A small cargo cart has a tray whose two side rails are 40 mm deep and stand 560 mm apart, inner face to inner face. This member joins them and supports the thin floor, so its top lies level with theirs. Measured from its middle, two 20 mm square uprights of the wheel suspension meet its underside at 97 mm to either side. An electrics box begins 38 mm from its centreline. When the loaded cart drops off a kerb, count on 625 N spread along its length. It lives outdoors in wet and mud, and the cart should be light. We need 300 a year.

The member is a beam between two steel rails, with steel uprights under it, so I weld it from the same stock: 20 × 20 × 1.2 mm tube in S235, sawn square to 560 mm. The 20 mm width matches the uprights, so their walls meet its own edge to edge.

Taken as simply supported, 625 N spread over 560 mm gives 625 × 560 / 8 = 44 N m. The section modulus is about 500 mm³, but only 440 at mid-length, where the vent hole goes through the lower wall, so the stress is 100 MPa, well under 235. At 20 mm deep it uses only half the rail's depth and leaves the rest free below. It also stays 28 mm clear of the box.

Welding closes both ends against the rails. A 4 mm hole at mid-length lets the hot air out, and with that wall turned down it drains the tube afterwards. Against rust, the frame is painted once it is welded.

The model, in CadQuery:

```python
"""Cross member, drawn along z from one end at z = 0; its +x wall, with the vent, is the underside in the cart."""

import cadquery as cq

TRAY_W = 600
TUBE, TUBE_WALL, TUBE_R = 20, 1.2, 2
CROSS_L = TRAY_W - 2 * TUBE
VENT_D = 4  # vent and drain of the closed tube


def rounded_bar(w, h, r, length):
    return cq.Workplane("XY").rect(w, h).extrude(length).edges("|Z").fillet(r)


length = CROSS_L

bore = rounded_bar(TUBE - 2 * TUBE_WALL, TUBE - 2 * TUBE_WALL, TUBE_R - TUBE_WALL, length)
vent = (
    cq.Workplane("YZ", origin=(TUBE / 2, 0, length / 2))
    .circle(VENT_D / 2)
    .extrude(3, both=True)
)

tube = rounded_bar(TUBE, TUBE, TUBE_R, length).cut(bore).cut(vent)

result = tube
```
